A figure's head is a cross drum in two halves that nods on a fixed axle. This is the right half.

Datum: axle's middle; x forward, y to the left, z up.
- Bearing 28 × 8 mm, from y = −153 to −161; a fixed ear blade starts at −163.
- Left half meets it at y = 0; two 2.9 mm screws enter from this side at radius 52, 60° and 140° up from forward. They pass on 1.5 N m.
- A fixed guard of 58 mm radius stands inside, to y = −38.
- The 60 mm neck enters from below, between 69° and 99° under forward.
- Eye ring: bore radius 47.2, 16 mm deep, axis y = −85, seated at x = 70. The eye weighs 0.6 kg.
- Chin: seat at x = 62, 2.9 mm screw at y = −9, z = 0.
- Lead sockets 10.5 × 4 × 18 mm, mouths at x = 62: (y, z) = (−85, 0) and (−21, 4).
- Ten a year, painted.

Throat, pads and socket windows face forward, the bearing seat sideways and the neck's opening down, and only ten are needed a year. That suits printing in ABS, which also takes paint and solvent cement.

The guard's 58 mm radius sets the size. I leave 1 mm, too little for a finger, and add a 3 mm wall: 62 mm outside. The end wall thickens to a cone behind the bearing, which is bedded in epoxy in a seat 0.18 mm larger in radius, since a print isn't round enough for a press fit.

The neck's opening spans 96°, enough for the neck and its 30° of swing. The eye's throat has a 6 mm wall, stepped to 47 mm radius for the ring. Behind it the drum's front stays closed, with only the socket's window in it.

Pads 11 mm deep back the chin screw and both sockets. The joint's two bosses are 9 mm long, with 8 mm ways through the end wall for the screwdriver. At radius 52 and 80° apart, the screws are 67 mm from each other, so 1.5 N m is about 22 N a screw.

CAD program (build123d, mm):

```python
"""Right head drum."""

import math
from collections import namedtuple
from build123d import *

def polar(r, angle, about=(0, 0)):
    return about[0] + r * math.cos(math.radians(angle)), about[1] + r * math.sin(math.radians(angle))


def ring(r, count, start=0):
    return [polar(r, start + 360 * k / count) for k in range(count)]


WALL = 3
HEAD_ANGLE = 18
NOD_RANGE = (-27, 3)
DRUM_R = 62
DRUM_HALF = 162
EYE_Y = 85
BARREL_X = (70, 266)
THROAT_R = 50
CHIN_HALF = 17
JAW_LEAD = (-21, 4)  # y and z of its socket in the drum
LEAD_SOCKET = (10.5, 4, 18)
NECK_D = 60
NOD_BEARING = (28, 8)
NOD_BEARING_Y = 153
ROCKER = 46
ROCKER_ANGLE = 12
LEVER_L = 20
LINK_T = 4
LINK_PLAY = 0.5
UP = (Align.CENTER, Align.CENTER, Align.MIN)
CUT = Mode.SUBTRACT
PITCH = {2: 0.4, 3: 0.5, 4: 0.7, 5: 0.8, 6: 1, 8: 1.25, 10: 1.5}  # ISO metric coarse
Bore = namedtuple("Bore", "at along d depth kind through pitch counter sink")
BORES, TURNED = [], []  # hole chart and lathe profiles of the piece last built


def outline(points, plane=Plane.XY):
    """A closed outline through (u, v); a third number rounds that corner."""
    with BuildSketch(plane) as sketch:
        with BuildLine():
            Polyline(*[p[:2] for p in points], close=True)
        make_face()
        for u, v, radius in [p for p in points if len(p) == 3]:
            fillet(sketch.vertices().sort_by_distance((u, v, 0))[0], radius)
    return sketch.sketch


def side(points, y0, y1, mode=Mode.ADD):
    """An outline in (x, z), from y0 to y1."""
    extrude(outline(points, Plane.XZ.offset(-y0)), y1 - y0, dir=(0, 1, 0), mode=mode)


def oblong(u0, u1, v0, v1, r=0):
    return [(u, v, r) if r else (u, v) for u, v in ((u0, v0), (u1, v0), (u1, v1), (u0, v1))]


def block(x0, x1, y0, y1, z0, z1, mode=Mode.ADD):
    with Locations(((x0 + x1) / 2, (y0 + y1) / 2, (z0 + z1) / 2)):
        Box(abs(x1 - x0), abs(y1 - y0), abs(z1 - z0), mode=mode)


def boss(d, length, at=(0, 0, 0), along=(0, 0, 1), mode=Mode.ADD):
    with Locations(Plane(at, z_dir=along)):
        Cylinder(d / 2, length, align=UP, mode=mode)


def half_section(profile, plane):
    """A closed profile (radius, height) about the plane's z; a third number is the radius of the arc that ends there."""
    with BuildSketch(Plane(plane.origin, plane.x_dir, -plane.y_dir)) as sketch:
        with BuildLine():
            for a, b in zip(profile, [*profile[1:], profile[0]]):
                RadiusArc(a[:2], b[:2], -b[2]) if len(b) == 3 else Line(a[:2], b)
        make_face()
    return sketch.sketch


def turned(profile, plane=Plane.XY, mode=Mode.ADD):
    TURNED.append(profile)
    revolve(half_section(profile, plane), Axis(plane.origin, plane.z_dir), mode=mode)


def drill(spots, along, d, depth, kind="drill", through=True, pitch=None, counter=None, sink=0):
    """Holes from the spots: "drill", "size" (never left to the laser), "ream" or "tap"; counter is a counterbore (diameter, depth), sink a countersink's diameter."""
    pitch = pitch or (PITCH[d] if kind == "tap" else 0)
    mouth = [(counter[0] / 2, 0), (counter[0] / 2, counter[1]), (d / 2, counter[1])] if counter else [(sink / 2, 0), (d / 2, (sink - d) / 2)] if sink else [(d / 2, 0)]
    core = round(d - pitch, 1) / 2
    floor = [(0, depth)] if through else [(core, depth), (core, depth + 3 * pitch), (0, depth + 3 * pitch + 0.6 * core)] if pitch else [(0, depth + 0.3 * d)]
    tool, tools = Solid.revolve(Face(Wire.make_polygon(flank([(0, 0), *mouth, (d / 2, depth), *floor], 0))), 360, Axis.Z), []
    for spot in spots:
        plane = Plane(spot, z_dir=along)
        tools.append(plane * tool)
        BORES.append(Bore(tuple(plane.origin), tuple(plane.z_dir), d, depth, kind, through, pitch, counter, sink))
    add(tools, mode=CUT)


def flank(points, y):
    return [(x, y, z) for x, z in points]


def along_y(y):
    """A plane whose z is the piece's y, and whose x is the piece's z."""
    return Plane((0, y, 0), (0, 0, 1), (0, 1, 0))


def shifted(points, about):
    return [(about[0] + x, about[1] + y) for x, y in points]


def socket_window(place):
    """A lead's socket is glued in here, with its mouth at the place."""
    plane, (wide, thick, long) = Plane(place), LEAD_SOCKET
    extrude(outline(oblong(-wide / 2 - 0.15, wide / 2 + 0.15, -thick / 2 - 0.15, thick / 2 + 0.15), plane), long, dir=-plane.z_dir, mode=CUT)


CHIN_SCREWS, DRUM_SCREWS, LUG = (-9, 9), [polar(52, angle) for angle in (60, 140)], 9


def drum_socket(y, z):
    """The mouth of a servo's socket, in the drum's front."""
    return Location(Plane((DRUM_R, y, z), (0, 0, 1), (1, 0, 0)))


hand = -1

inner, seat = DRUM_R - WALL, NOD_BEARING[0] / 2 + 0.18  # the bearing is bedded in epoxy
with BuildPart() as part:
    turned([(THROAT_R - 6, 0), (THROAT_R, 0), (THROAT_R, BARREL_X[0]), (THROAT_R - 3, BARREL_X[0]), (THROAT_R - 3, BARREL_X[0] + 14), (THROAT_R - 4, BARREL_X[0] + 15), (THROAT_R - 6, BARREL_X[0] + 15)], Plane((0, EYE_Y, 0), (0, 0, -1), (1, 0, 0)))
    boss(2 * DRUM_R, DRUM_HALF, along=(0, 1, 0))
    turned([(0, 0), (inner, 0), (inner, DRUM_HALF - 4), (30, DRUM_HALF - 4), (20, NOD_BEARING_Y - 4), (seat - 2, NOD_BEARING_Y - 4), (seat - 2, NOD_BEARING_Y), (seat, NOD_BEARING_Y), (seat, DRUM_HALF - 0.6), (seat + 0.6, DRUM_HALF), (0, DRUM_HALF)], along_y(0), CUT)
    block(DRUM_R - 11, DRUM_R, 0, CHIN_HALF, -4.5, 12)  # pad for the chin
    for spot in flank(DRUM_SCREWS, 0):
        boss(17, LUG, spot, (0, 1, 0))
        boss(8, 6, Vector(spot) + (0, DRUM_HALF, 0), (0, -1, 0), CUT)  # way for the driver
    drill(flank(DRUM_SCREWS, 0), (0, 1, 0), 2.3 if hand > 0 else 3.2, LUG)
    side([(0, 0), polar(150, HEAD_ANGLE + NOD_RANGE[0] - 123), polar(150, HEAD_ANGLE + NOD_RANGE[1] - 57)], 0, NECK_D / 2 + 1.5, CUT)  # the neck's opening
    block(DRUM_R - 11, DRUM_R, EYE_Y - 5, EYE_Y + 5, -8, 8)  # pad for the brow's socket
    socket_window(drum_socket(EYE_Y, 0))
    drill([(DRUM_R, CHIN_SCREWS[1], 0)], (-1, 0, 0), 2.3, 11)
    if hand > 0:
        angle, face = 180 - ROCKER_ANGLE + HEAD_ANGLE, LINK_T / 2 + LINK_PLAY
        side([(*polar(ROCKER - 8, angle - 16), 5), polar(inner + 2, angle - 16), polar(inner + 2, angle), polar(inner + 2, angle + 8), (*polar(ROCKER - 8, angle + 18), 5)], face, face + LEVER_L)  # the pushrod's lever
        side(shifted(ring(8.35 / math.sqrt(3), 6), polar(ROCKER, angle)), face, face + LEVER_L, CUT)
    else:
        block(DRUM_R - 11, DRUM_R, CHIN_HALF, 5 - JAW_LEAD[0], -4.5, 12)  # pad for the jaw's socket
        socket_window(drum_socket(-JAW_LEAD[0], JAW_LEAD[1]))
        mirror(about=Plane.XZ, mode=Mode.REPLACE)

result = part.part
```
